- Joins a tray gripper's frame to a robot's tool flange. Datum: the flange's axis.
- Flange: 290 mm across. Ten M16 threads on a 200 mm circle, every 30° with 0° and 180° left out; two 12 mm dowels take those places.
- Frame: two beams run along x under the plate, at y = ±275. M8 x 90 screws come up through their 70 mm depth at x = 0, ±150 and ±200.
- Two valve terminals, 200 x 70 mm, hang underneath at y = ±175, on M5 screws at x = ±90 that reach 10 mm into the plate.
- Load: frame, clamps and tray, about 160 kg together, swung about by the robot.
- Every kilogram counts against the robot's payload. Hands touch the edges.
- 150 a year.

A flat plate does this job; a welded bracket would warp and need machining afterwards. I rout it from 6061 tooling plate, 460 x 620 x 25 mm.

The beam screws set the thickness. They reach 20 mm into aluminium, 2.5 times their diameter, and the threads go right through. Bending is slight: half the load, 0.8 kN, at 175 mm from the flange's screws gives 140 N m. Notches and holes leave 385 mm of the width there, and on 385 x 23 mm that is about 4 MPa. Three times that in a hard stop is still only 12 MPa.

A recess 2 mm deep and 370 mm across gives the flange a freshly milled seat. One dowel has a round hole, the other a slot pointing at it, so the plate goes on without jamming.

Rows of 7 mm holes run along the edges. The rim is notched on all four sides. Rim and grid holes have their edges broken by 0.3 mm for the hands that touch them. The recess's edge and the upper mouths of the M8 threads are broken by 0.3 mm too: both lie open beside the flange, where a hand would otherwise meet them sharp. The plate is anodised, with the threads, the dowel hole and the slot masked, as the film would tighten the dowels' fit.

CAD program (build123d, mm):

```python
"""Adapter plate."""

from collections import namedtuple
from math import acos, atan2, ceil, copysign, cos, degrees, radians, sin, tan
from build123d import *

Cut = namedtuple("Cut", "kind name plane points d depth rough", defaults=[0])  # a machined feature; rough: the opening that is there before
Bolts = namedtuple("Bolts", "name plane points size grip length")  # plane: the joint face, looking toward the heads
WAYS = {"+X": (1, 0, 0), "-X": (-1, 0, 0), "+Y": (0, 1, 0), "-Y": (0, -1, 0), "+Z": (0, 0, 1), "-Z": (0, 0, -1)}
MIDDLE = [(0, 0)]


def facing(way, x=0, y=0, z=0):
    return Plane((x, y, z), (0, 1, 0) if way[1] == "X" else (1, 0, 0), WAYS[way])


def behind(plane, by=0):
    """The plane that looks the other way, so far behind this one."""
    return Plane(plane.origin - plane.z_dir * by, plane.x_dir, -plane.z_dir)


def polar(r, angle):
    return r * cos(radians(angle)), r * sin(radians(angle))


def ring(d, count, first=0):
    return [polar(d / 2, first + 360 * k / count) for k in range(count)]


def grid(xs, ys):
    return [(x, y) for x in xs for y in ys]


def at(place, bolts):
    """A unit's bolt pattern where the unit sits."""
    return bolts._replace(plane=Plane(place.location * bolts.plane.location))


LEAD_IN = 0.8
EDGE_BREAK = 0.3  # on cut edges that a hand meets
FACE_CORNER = 10  # left by the mill on a pad
PITCH = {3: 0.5, 4: 0.7, 5: 0.8, 6: 1, 8: 1.25, 10: 1.5, 12: 1.75, 14: 1.5, 16: 2, 20: 2.5, 56: 4, 63: 1.5}  # M14, M56 and M63 are fine threads
TAP_DRILL = {3: 2.5, 4: 3.3, 5: 4.2, 6: 5, 8: 6.8, 10: 8.5, 12: 10.2, 14: 12.5, 16: 14, 20: 17.5, 56: 52, 63: 61.5}
CLEARANCE = {3: 3.4, 4: 4.5, 5: 5.5, 6: 6.6, 8: 9, 10: 11, 12: 13.5, 16: 17.5, 20: 22}
COUNTERBORE = {5: 10, 6: 11, 8: 15, 10: 18, 12: 20, 16: 26, 20: 33}
GLAND_WIDTH = 4
DOWEL_D = 10
DOWEL_LENGTH = 24
DOWEL_FLOAT = 2  # along a dowel's slot
TOOL_CIRCLE = 200
TOOL_DOWEL = 12
ADAPTER_SIZE = (460, 620, 25)
RECESS_D, RECESS = 370, 2  # the flange's seat in the adapter plate
ADAPTER_Z = RECESS - ADAPTER_SIZE[2]
TOOL_BOLTS = Bolts("tool", facing("-Z"), [polar(TOOL_CIRCLE / 2, a) for a in range(0, 360, 30) if a % 180], 16, -ADAPTER_Z, 45)
BEAM = 70
BEAM_PITCH = 25
INNER_Y = 275
ADAPTER_BOLTS = Bolts("adapter", facing("-Z", z=ADAPTER_Z), grid((-200, -150, 0, 150, 200), (-INNER_Y, INNER_Y)), 8, BEAM, 90)
VALVE_SIZE = (200, 70, 45)
VALVE_SEATS = [facing("-Z", y=y, z=ADAPTER_Z) for y in (-175, 175)]
VALVE_BOLTS = Bolts("valve", Plane.XY, grid((-90, 90), (0,)), 5, VALVE_SIZE[2], 55)


def rounded(corners):
    """Corners (x, y) or (x, y, radius) as (entry, middle, exit, radius); a clockwise arc has a negative radius."""
    out = []
    for before, corner, after in zip([corners[-1], *corners], corners, [*corners[1:], corners[0]]):
        here, r = Vector(*corner[:2]), corner[2] if len(corner) > 2 else 0
        a, b = (Vector(*before[:2]) - here).normalized(), (Vector(*after[:2]) - here).normalized()
        half = acos(max(-1, a.dot(b))) / 2
        middle = here + (a + b).normalized() * (r / sin(half) - r) if r else here
        out.append((here + a * (r / tan(half)), middle, here + b * (r / tan(half)), copysign(r, -a.cross(b).Z)))
    return out


def outline(corners, plane=Plane.XY):
    path, edges = rounded(corners), []
    for (start, middle, end, r), following in zip(path, [*path[1:], path[0]]):
        edges += [Edge.make_three_point_arc(start, middle, end)] if r else []
        edges += [Edge.make_line(end, following[0])] if (following[0] - end).length > 1e-6 else []
    return plane * Face(Wire(edges))


def oblong(width, height, r=0, x=0, y=0):
    return [(x + a * width / 2, y + b * height / 2, r) for a, b in ((-1, -1), (1, -1), (1, 1), (-1, 1))]


def prism(corners, plane, height):
    return Solid.extrude(outline(corners, plane), plane.z_dir * height)


def turned(profile, plane=Plane.XY):
    """Corners (radius, height) revolved about the plane's normal."""
    return Solid.revolve(outline(profile, Plane(plane.origin, plane.x_dir, -plane.y_dir)), 360, Axis(plane.origin, plane.z_dir))


def barrel(d, low, high, plane=Plane.XY):
    return Solid.make_cylinder(d / 2, high - low, plane.offset(low))


def tapped(bolts, through=0):
    return Cut("tap", f"{bolts.name} threads", bolts.plane, bolts.points, bolts.size, ceil(max(through, bolts.length - bolts.grip) + 2 * PITCH[bolts.size]))


def cleared(bolts, sunk=0):
    """Clearance holes, and counterbores that rise so far above the heads' seats."""
    top = bolts.plane.offset(bolts.grip)
    spots = [Cut("spot", f"{bolts.name} counterbores", top, bolts.points, COUNTERBORE[bolts.size], sunk)] if sunk else []
    return [*spots, Cut("drill", f"{bolts.name} holes", top, bolts.points, CLEARANCE[bolts.size], bolts.grip + 1)]


def doweled(plane, points, depth=DOWEL_LENGTH / 2 + 1, d=DOWEL_D):
    return Cut("ream", "dowel holes", plane, points, d, depth)


def mouths(cut, through=0):
    """The broken edges of these holes, or of their far ends so deep under them."""
    far = {"plane": behind(cut.plane, through), "points": [(x, -y) for x, y in cut.points]} if through else {}
    return cut._replace(kind="mouth", name=f"{cut.name}, break the edge", depth=EDGE_BREAK, **far)


def slotted(plane, point, depth=DOWEL_LENGTH / 2 + 1, d=DOWEL_D, centre=(0, 0)):
    """A dowel's slot that points at what centres the piece: its flanks clock the piece, and its length takes up the scatter of the distance."""
    seat = Plane(plane.location * Pos(*point) * Rot(0, 0, degrees(atan2(point[1] - centre[1], point[0] - centre[0]))))
    return Cut("fit", "dowel slot", seat, MIDDLE, (d + DOWEL_FLOAT, d, d / 2), depth)


def located(plane, points, depth=DOWEL_LENGTH / 2 + 1, d=DOWEL_D):
    """A reamed hole for the first of two dowels, and a slot for the second."""
    return [doweled(plane, points[:1], depth, d), slotted(plane, points[1], depth - 0.5, d, points[0])]


def pilot_hole(cut):
    """Diameter and depth of the drill that goes before a tap or reamer."""
    return (TAP_DRILL[cut.d], cut.depth + ceil(2 * PITCH[cut.d])) if cut.kind == "tap" else (cut.d - 0.2, cut.depth + 0.5)


def machine(cuts):
    """Takes the machined features off the piece that is being built."""
    def shape(cut):
        if isinstance(cut.d, tuple):
            return prism(oblong(*(*cut.d, FACE_CORNER)[:3]), Plane.XY, cut.depth) if cut.kind == "face" else prism(oblong(*cut.d), Plane.XY, -cut.depth)
        r, deep = cut.d / 2, cut.depth
        if cut.kind in ("face", "spot"):
            return barrel(cut.d, 0, deep)
        if cut.kind in ("bore", "fit", "groove"):
            return barrel(cut.d, -deep, 0)
        if cut.kind in ("back", "step"):
            return turned([(r, 0), (cut.rough / 2, 0), (cut.rough / 2, -deep), (r, -deep)])
        if cut.kind == "ring":
            return turned(oblong(GLAND_WIDTH, deep, x=r, y=-deep / 2))
        if cut.kind == "seat":
            return turned([(0, 0), (r + LEAD_IN, 0), (r, -LEAD_IN), (r, -deep), (0, -deep)])
        if cut.kind == "mouth":
            return turned([(0, 0), (r + deep, 0), (r - deep, -2 * deep), (0, -2 * deep)])  # shallow, so that a wide recess keeps its floor
        if cut.kind == "spigot":
            return turned([(r - LEAD_IN, 0), (cut.rough / 2, 0), (cut.rough / 2, -deep), (r, -deep), (r, -LEAD_IN)])
        d, end = (cut.d, deep) if cut.kind == "drill" else pilot_hole(cut)
        step = [] if cut.kind == "drill" else [(d / 2, -deep), (d / 2, -end)]
        return turned([(0, 0), (r, 0), (r, -deep), *step, (0, -end - (d <= 25) * d / 2 * tan(radians(20)))])

    for kinds in (("face",), ("bore", "spigot", "step", "back"), ("seat", "fit", "spot"), ("groove", "ring", "ream", "tap"), ("drill",), ("mouth",)):
        tools = [solid.moved(cut.plane.location * Pos(*p)) for cut in cuts if cut.kind in kinds for solid in [shape(cut)] for p in cut.points]
        if tools:
            add(tools, mode=Mode.SUBTRACT)


def adapter_outline():
    x, y = ADAPTER_SIZE[0] / 2, ADAPTER_SIZE[1] / 2
    half = [(-130, -y, 4), (-116, 16 - y, 12), (-44, 16 - y, 12), (-30, -y, 4), (30, -y, 4), (44, 16 - y, 12), (116, 16 - y, 12), (130, -y, 4), (x, -y, 12),
            (x, -215, 4), (x - 22, -195, 12), (x - 22, -85, 12), (x, -65, 4), (x, 65, 4), (x - 22, 85, 12), (x - 22, 195, 12), (x, 215, 4), (x, y, 12)]
    return half + [(-u, -v, r) for u, v, r in half]


ADAPTER_TOP = Plane.XY.offset(ADAPTER_SIZE[2])
ADAPTER_GRID = Cut("drill", "grid holes", ADAPTER_TOP, grid((-185, 185), [y for y in range(-225, 226, BEAM_PITCH) if abs(y) > BEAM_PITCH]) + grid((-175, -125, -100, -75, -50, -25, 25, 50, 75, 100, 125, 175), (-INNER_Y, INNER_Y)), 7, ADAPTER_SIZE[2] + 1)
FLANGE_SEAT = Cut("bore", "flange seat", ADAPTER_TOP, MIDDLE, RECESS_D, RECESS)
BEAM_THREADS = tapped(ADAPTER_BOLTS._replace(plane=ADAPTER_TOP), ADAPTER_SIZE[2])
ADAPTER_CUTS = [FLANGE_SEAT, *cleared(TOOL_BOLTS._replace(plane=Plane.XY)), *located(ADAPTER_TOP.offset(-RECESS), ring(TOOL_CIRCLE, 2), d=TOOL_DOWEL),
                BEAM_THREADS,
                *(tapped(at(seat.offset(ADAPTER_Z), VALVE_BOLTS)) for seat in VALVE_SEATS), ADAPTER_GRID, mouths(ADAPTER_GRID), mouths(ADAPTER_GRID, ADAPTER_SIZE[2]),
                mouths(FLANGE_SEAT), mouths(BEAM_THREADS)]  # these two lie open beside the flange
corners = adapter_outline()
thick = ADAPTER_SIZE[2]
cuts = ADAPTER_CUTS
edge = EDGE_BREAK

with BuildPart() as piece:
    extrude(outline(corners), amount=thick, dir=(0, 0, 1))
    if edge:
        chamfer(piece.faces().filter_by(Plane.XY).edges(), edge)
    machine(cuts)

result = piece.part
```
